Two capacitors lie behind a drone's speed controllers, held only by their soldered legs, which rotor vibration would break. Design the support that takes their weight, 20 a year. The cans are 10 mm across and 20 mm long, lying along x from 55 to 75 mm behind the craft's centre, one above the other on the centreline. Their axes are 7.5 and 19.1 mm above the frame plate. The plate has M3 threads at x = 71, y = ±10.5. The cans are already soldered when the support goes on, so it must come from the rear, and a soft silicone bed will fill the play.

The cans are fixed before this part arrives, so it has to slide over them along their axes. I use one small block with two bores, sintered in PA12 standing on its foot.

The bores are 11 mm, which leaves 0.5 mm all round a can of exactly 10 mm for silicone, and a chamfer, 11.8 mm across at the front edge, leads the cans in. A standard 10 mm can may measure 10.5 mm over its sleeve, and sintering may close the bore by 0.25 mm to 10.75 mm, so the largest can still has 0.25 mm of play. A bore of 10.4 mm would be 0.1 mm too small for that can even before sintering closed it. The block is 14 mm wide and covers the rear 15 mm of each can and stays clear of the legs. Its side walls are 1.5 mm thick.

The block stops 3 mm above the upper axis, so the upper bore is open at the top. The opening is about 9.2 mm wide, less than the can, which therefore cannot lift out. A 6 mm slot joins the two bores.

The foot is 3 mm thick and 29 mm wide, with a 3.6 mm hole on each side of the block for the M3 screws. They are driven from above.

The model, in CadQuery:

```python
"""Capacitor cradle. Slides over both cans, which are bedded in it with silicone, so that their legs carry no load.
x runs rearward from the craft's centre; the top of the frame plate lies at z = 141."""

import cadquery as cq

SIDES = (-1, 1)  # left, right
PRINTED_M3 = 3.6
ARM_Z = 128
ARM_T = 10
PLATE_T = 3
MIDDLE_Z = ARM_Z + ARM_T
FLOOR_Z = MIDDLE_Z + PLATE_T


def both(points):
    """Each point on the left and on the right."""
    return [(p[0], s * p[1], *p[2:]) for p in points for s in SIDES]


CRADLE_X, CRADLE_W, CRADLE_FOOT, CRADLE_SCREWS = (60, 75), 14, (29, 3), both([(71, 10.5)])  # holds the two capacitors
BOARD_T = 1.6
NUT_H = 1.5
SPACERS = (3, 10)
ESC_Z = (FLOOR_Z + NUT_H + SPACERS[0], FLOOR_Z + NUT_H + sum(SPACERS) + BOARD_T)
CAN_D, CAN_L, CAN_Z = 10, 20, BOARD_T + 1.4  # a capacitor in the standard radial can of 10 x 20, and its axis above its board
LEAD_IN = 0.6


(x0, x1), (width, thick), axes = CRADLE_X, CRADLE_FOOT, [z + CAN_Z for z in ESC_Z]

cradle = cq.Workplane("XY", origin=(x0, 0, FLOOR_Z)).box(
    x1 - x0, CRADLE_W, axes[1] + 3 - FLOOR_Z, centered=(False, True, False)
)
foot = (
    cq.Workplane("XY", origin=(CRADLE_SCREWS[0][0], 0, FLOOR_Z))
    .slot2D(width, 2 * (x1 - CRADLE_SCREWS[0][0]) + 1, 90)
    .extrude(thick)
)
cradle = cradle.union(foot)

for z in axes:
    # takes a can of 10.5 even if sintering closes the bore by 0.25
    bore = cq.Workplane("YZ", origin=(x0, 0, z)).circle(CAN_D / 2 + 0.5).extrude(CAN_L)
    lead_in = cq.Solid.makeCone(
        CAN_D / 2 + 0.9, CAN_D / 2 + 0.3, LEAD_IN, cq.Vector(x0, 0, z), cq.Vector(1, 0, 0)
    )
    cradle = cradle.cut(bore).cut(cq.Workplane(obj=lead_in))

gap = cq.Workplane("XY", origin=(x0, 0, axes[0])).box(
    x1 - x0, 6, axes[1] - axes[0], centered=(False, True, False)
)
cradle = cradle.cut(gap)

result = (
    cradle.copyWorkplane(cq.Workplane("XY", origin=(0, 0, FLOOR_Z + thick)))
    .pushPoints(CRADLE_SCREWS)
    .hole(PRINTED_M3)
)
```
